Guests see a serving robot's right arm as a smooth box, and this part is its top, its underside and its rounded shoulder. It goes on sideways from the outer side and carries only itself, its side panel and casual knocks. The datum is the shoulder axis and the arm's mid-plane: the arm slopes 24 degrees down for 95 mm, then 7 degrees down for 152 mm to the wrist, where it is open. A shoulder tube of 88.9 mm lies on the axis. Inside, fixed lips reach 46.4 mm above and 45.3 mm below the upper arm's axis, and 38.4 and 37.3 mm at the forearm. A flat panel 1.5 mm thick, with its outer face 38 mm from the mid-plane, is welded to the part and closes the outer side; the inner edge is 38 mm the other way. Tapping screws of 2.9 mm go down into the upper lips 10 mm from that edge, at 42 mm along the upper arm and at 45 and 130 mm along the forearm. Food splashes and daily wiping; 150 a year.

The three surfaces follow one another without a twist, so a single strip can form them all. It is 1.52 mm aluminium 5052, laser-cut, rolled at the shoulder and bent once above and once below at the elbow. That leaves no seam across the top, where spills land.

The strip is 74.5 mm wide: the 76 mm of the arm less the side panel, which closes it flush.

Its inner faces lie 46.48 mm from the upper arm's axis and 38.48 mm from the forearm's. It therefore rests on the upper lips and clears the lower ones by 1.2 mm, which lets it slide on sideways. The outside comes to 96 mm deep at the upper arm and 80 mm at the forearm.

The shoulder is rolled to an outside radius of 48 mm, which leaves 2 mm round the tube. The elbow bends have an inside radius of 3 mm, twice the sheet. Three 3.4 mm holes take the screws.

CAD program (CadQuery, mm):

```python
"""Right arm wrap."""

from math import cos, radians, sin
import cadquery as cq

T16 = 1.52
CLEAR = {3: 3.4, 4: 4.5, 5: 5.5, 6: 6.6, 2.9: 3.2}  # clearance holes
ARM_W = 76
UPPER_A, UPPER_L, UPPER_H = 24, 95, 48  # slope, length along the arm's axis, half depth
FORE_A, FORE_L, FORE_H = 7, 152, 40
ARM_BEND_R = 3
ARM_SCREW_IN = 10
UPPER_SCREW, FORE_SCREWS = 42, (45, 130)
ELBOW_A = UPPER_A - FORE_A
UPPER = cq.Location((0, 0, 0), (1, 0, 0), UPPER_A)
FORE = UPPER * cq.Location((0, -UPPER_L, 0)) * cq.Location((0, 0, 0), (1, 0, 0), -ELBOW_A)


def holes(body, places, d, reach=8):
    """Holes through the walls that lie within reach of each place."""
    for place in places:
        body = body.cut(cq.Workplane(cq.Plane(place)).circle(d / 2).extrude(reach, both=True))
    return body


def cover_holes(side):
    """The screws of an arm's cover, on its outer face; side 1 is the left arm."""
    x = side * (ARM_SCREW_IN - ARM_W / 2)
    return [
        UPPER * cq.Location((x, -UPPER_SCREW, UPPER_H)),
        *[FORE * cq.Location((x, -s, FORE_H)) for s in FORE_SCREWS],
    ]


def on_upper(s, h):
    """(y, z) of the place s along the upper arm and h above its axis."""
    return (UPPER * cq.Location((0, -s, h))).toTuple()[0][1:]


def on_fore(s, h):
    return (FORE * cq.Location((0, -s, h))).toTuple()[0][1:]


def elbow(inset):
    """How far along the forearm its top face meets the upper arm's."""
    return (UPPER_H - inset - (FORE_H - inset) * cos(radians(ELBOW_A))) / sin(radians(ELBOW_A))


def arm(width, inset, length=FORE_L):
    """The arm, width deep from its +x side: round at the shoulder, bent at the elbow."""
    upper, fore = UPPER_H - inset, FORE_H - inset
    top, under = on_fore(elbow(inset), fore), on_fore(-elbow(inset), -fore)
    return (
        cq.Workplane("YZ", origin=(ARM_W / 2, 0, 0))
        .moveTo(*on_upper(0, upper))
        .lineTo(*top)
        .lineTo(*on_fore(length, fore))
        .lineTo(*on_fore(length, -fore))
        .lineTo(*under)
        .lineTo(*on_upper(0, -upper))
        .threePointArc(on_upper(-upper, 0), on_upper(0, upper))
        .close()
        .extrude(-width)
        .edges("|X")
        .edges(cq.selectors.NearestToPointSelector((0, *top)))
        .fillet(ARM_BEND_R + inset)
        .edges("|X")
        .edges(cq.selectors.NearestToPointSelector((0, *under)))
        .fillet(ARM_BEND_R + T16 - inset)
    )


wrap = arm(ARM_W - T16, 0).cut(arm(ARM_W, T16, FORE_L + 1))

result = holes(wrap, cover_holes(-1), CLEAR[3])
```
